The quadcopter lands on its four arm ends, so each needs a foot that also shields the motor from knocks. Datum: motor axis, x outward along the arm; z from the arm's underside; mm.

- The arm is 5.5 thick. Its end has corners (x, y, radius) at (20.7, 0, 6), (8.5, ±11.2, 4), (1.5, ±9.6, 12), (-8.4, ±12.5, 4) and (-17.5, ±4.6, 15).
- The motor's foot, up to 28 across, must sit on the bare arm.
- Four M3 motor screws come from below, on circles of 16 to 19, at 45 degrees to the arm. Heads are up to 5.7 across. The motor must stay tight.
- The ground is at z -5.5; the foot must reach it and the screw heads must not.
- Static load is about 2 N, with hard landings.
- Fitted by hand. 4,000 a year.

A soft cup that stretches over the arm's end needs no screws of its own. I injection mould it in TPU, with a pocket 0.15 mm smaller than the arm all round.

A lip, 1.2 mm thick, hooks over the tip. It stays outside a 28.6 mm circle, and the side rims stop at 5.3 mm, below the arm's top, so the motor touches only the arm. The rims end behind the arm's shoulders and hold the cup from sliding off. Chamfers of 0.6 mm ease it on.

Under the 2.4 mm floor a tapered skid reaches the ground, with the screw heads sunk in 6 mm slots. Clamping the motor through soft plastic would let it work loose. One opposite pair of screws therefore passes right through and bears on the arm; the other pair pinches a 0.8 mm web and keeps the guard on.

The model, in FreeCAD:

```python
"""Motor guard. The arm lies on z = 0."""

import math

import FreeCAD as App
import Part
from FreeCAD import Vector

GROUND_GAP = 1  # the frame stands on its four guards, with its screws and its bumper clear of the floor
WASHER_T = 2
PLATE_T = 2.5
ARM_T = 5.5
LOWER_Z = GROUND_GAP + WASHER_T
ARM_Z = LOWER_Z + PLATE_T
M3_MOULDED = 3.4
MOTOR_AT = (67.5, 90)  # 135 x 180: a diagonal of 225
ARM_ANGLE = 55
MOTOR_CIRCLES = (16, 19)  # M3 bolt circles of 22xx and 23xx motors, "16 x 16" to "19 x 19"
MOTOR_PAD = [(20.7, 0, 6), (8.5, 11.2, 4), (1.5, 9.6, 12), (-8.4, 12.5, 4), (-17.5, 4.6, 15)]
SHANK = [(-72, 5.9, 70), (-89, 8.1, 20)]
KEY_LONG_W = 6
KEY_CROSS_W = 4
KEY_GRIP = 0.03
ROOT_FLATS, ROOT_R = (17, 13), 2.5  # how far the root's two flats reach along x and y
GUARD_FLOOR, GUARD_LIP, GUARD_GRIP, GUARD_LEAD = 2.4, 1.2, 0.15, 0.6
GUARD_RIM_H = 5.3  # the side rims stay below the arm's top, so that the motor's foot seats on the arm alone
GUARD_OUTLINE = [(24.3, 0, 8), (9, 12.7, 6), (0.8, 11.1, 9), (-9.3, 14.2, 5), (-16.8, 8, 3), (-16.8, 0, 0)]
GUARD_RIM_END = [(-10, 0, 0), (-10, 9.3, 0), (-14, 14, 0), (-20, 14, 0), (-20, 0, 0)]  # the rims end behind the pad's shoulders
GUARD_LIP_START = 9.7
GUARD_LIP_EDGE = [(16.8, 0, 3.5), (GUARD_LIP_START, 8.8, 0), (GUARD_LIP_START, 15, 0), (-20, 15, 0)]
MOTOR_SEAT_D = 28.6  # the lip keeps clear of the foot of a 2306 motor, 25 to 28 across
SKID_ROOT = [(23, 0, 8), (9, 10.2, 8), (-11, 11.5, 4), (-16.4, 7, 3), (-16.4, 0, 0)]  # the foot under the floor
SKID_SOLE = [(15, 0, 4), (7, 5.5, 5), (-11.5, 8.3, 3), (-15.7, 5, 2), (-15.7, 0, 0)]
MOTOR_HEAD_W, GUARD_WEB = 6, 0.8


def mirrored(half):
    """The whole of an outline that is symmetric about the centre line."""
    half = [c for c in half if c[1] or c[2]]
    return half + [(x, -y, r) for x, y, r in reversed(half) if y]


def flipped(corners):
    return [(x, -y, r) for x, y, r in reversed(corners)]


def shape(corners, z=0, grow=0):
    """The face inside a counterclockwise outline of rounded corners.

    Only an outline without sharp corners can grow.
    """
    points = [Vector(x, y, z) for x, y, r in corners]
    bends = []
    for i, corner in enumerate(points):
        r = corners[i][2]
        if not r:
            bends.append((corner, corner, corner))
            continue
        before = (points[i - 1] - corner).normalize()
        after = (points[(i + 1) % len(points)] - corner).normalize()
        inward = (before + after).normalize()
        half_angle = before.getAngle(after) / 2
        centre = corner + inward * (r / math.sin(half_angle))
        reach = r / math.tan(half_angle)
        convex = after.cross(before).z > 0
        scale = (r + grow if convex else r - grow) / r
        bends.append((
            centre + (corner + before * reach - centre) * scale,
            centre - inward * (r * scale),
            centre + (corner + after * reach - centre) * scale,
        ))
    edges = []
    for i, (start, middle, end) in enumerate(bends):
        if corners[i][2]:
            edges.append(Part.Arc(start, middle, end).toShape())
        edges.append(Part.LineSegment(end, bends[(i + 1) % len(bends)][0]).toShape())
    return Part.Face(Part.Wire(edges))


def on_arm(x, y):
    """A place of the frame as the front left arm has it."""
    turn = App.Rotation(Vector(0, 0, 1), -ARM_ANGLE)
    place = turn.multVec(Vector(x - MOTOR_AT[0], y - MOTOR_AT[1], 0))
    return place.x, place.y


def arm_shape(z=0, grow=0):
    flat_x, flat_y = KEY_CROSS_W / 2 - KEY_GRIP, KEY_LONG_W / 2 - KEY_GRIP
    root = [(*on_arm(flat_x, ROOT_FLATS[1]), 1), (*on_arm(flat_x, flat_y), ROOT_R), (*on_arm(ROOT_FLATS[0], flat_y), 1)]
    return shape(MOTOR_PAD + SHANK + root + flipped(MOTOR_PAD[1:] + SHANK), z, grow)


def motor_slots(width, z, height, count=4):
    r = width / 2
    inner, outer = MOTOR_CIRCLES[0] / 2, MOTOR_CIRCLES[1] / 2
    outline = [
        Part.LineSegment(Vector(inner, -r, z), Vector(outer, -r, z)),
        Part.Arc(Vector(outer, -r, z), Vector(outer + r, 0, z), Vector(outer, r, z)),
        Part.LineSegment(Vector(outer, r, z), Vector(inner, r, z)),
        Part.Arc(Vector(inner, r, z), Vector(inner - r, 0, z), Vector(inner, -r, z)),
    ]
    slot = Part.Face(Part.Wire([e.toShape() for e in outline])).extrude(Vector(0, 0, height))
    return Part.makeCompound([
        slot.rotated(Vector(0, 0, 0), Vector(0, 0, 1), 45 + i * 360 / count) for i in range(count)
    ])


top = ARM_T + GUARD_LIP
rim_lead = Part.makeLoft([
    arm_shape(GUARD_RIM_H - GUARD_LEAD, -GUARD_GRIP).OuterWire,
    arm_shape(GUARD_RIM_H, GUARD_LEAD - GUARD_GRIP).OuterWire,
], True, True)
rim_lead = rim_lead.cut(Part.makeBox(30, 40, 10, Vector(GUARD_LIP_START, -20, 0)))

guard = shape(mirrored(GUARD_OUTLINE), -GUARD_FLOOR).extrude(Vector(0, 0, GUARD_FLOOR + top))

# leaves the lip over the arm's tip
guard = guard.cut(shape(mirrored(GUARD_LIP_EDGE), GUARD_RIM_H).extrude(Vector(0, 0, ARM_T)))
guard = guard.cut(Part.makeCylinder(MOTOR_SEAT_D / 2, ARM_T, Vector(0, 0, GUARD_RIM_H)))
guard = guard.removeSplitter()

# the lip's inner edges have the lip on their +x side
lip_edges = []
for edge in guard.Edges:
    middle = edge.valueAt((edge.FirstParameter + edge.LastParameter) / 2)
    if edge.BoundBox.ZMin > top - 0.01 and middle.x > GUARD_LIP_START + 0.1:
        if guard.isInside(middle + Vector(0.1, 0, -0.1), 1e-4, False):
            lip_edges.append(edge)
guard = guard.makeChamfer(GUARD_LEAD, lip_edges)

guard = guard.cut(rim_lead)
guard = guard.cut(arm_shape(0, -GUARD_GRIP).extrude(Vector(0, 0, ARM_T)))
guard = guard.cut(shape(mirrored(GUARD_RIM_END)).extrude(Vector(0, 0, ARM_T)))
guard = guard.removeSplitter()

skid = Part.makeLoft([
    shape(mirrored(SKID_ROOT), -GUARD_FLOOR).OuterWire,
    shape(mirrored(SKID_SOLE), -ARM_Z).OuterWire,
], True, True)
guard = guard.fuse(skid).removeSplitter()

guard = guard.cut(motor_slots(MOTOR_HEAD_W, -GUARD_WEB - ARM_Z, ARM_Z))
guard = guard.cut(motor_slots(M3_MOULDED, -GUARD_WEB, GUARD_WEB))
guard = guard.cut(motor_slots(MOTOR_HEAD_W, -GUARD_WEB, GUARD_WEB, count=2))

result = guard.removeSplitter()
Part.show(result)
```
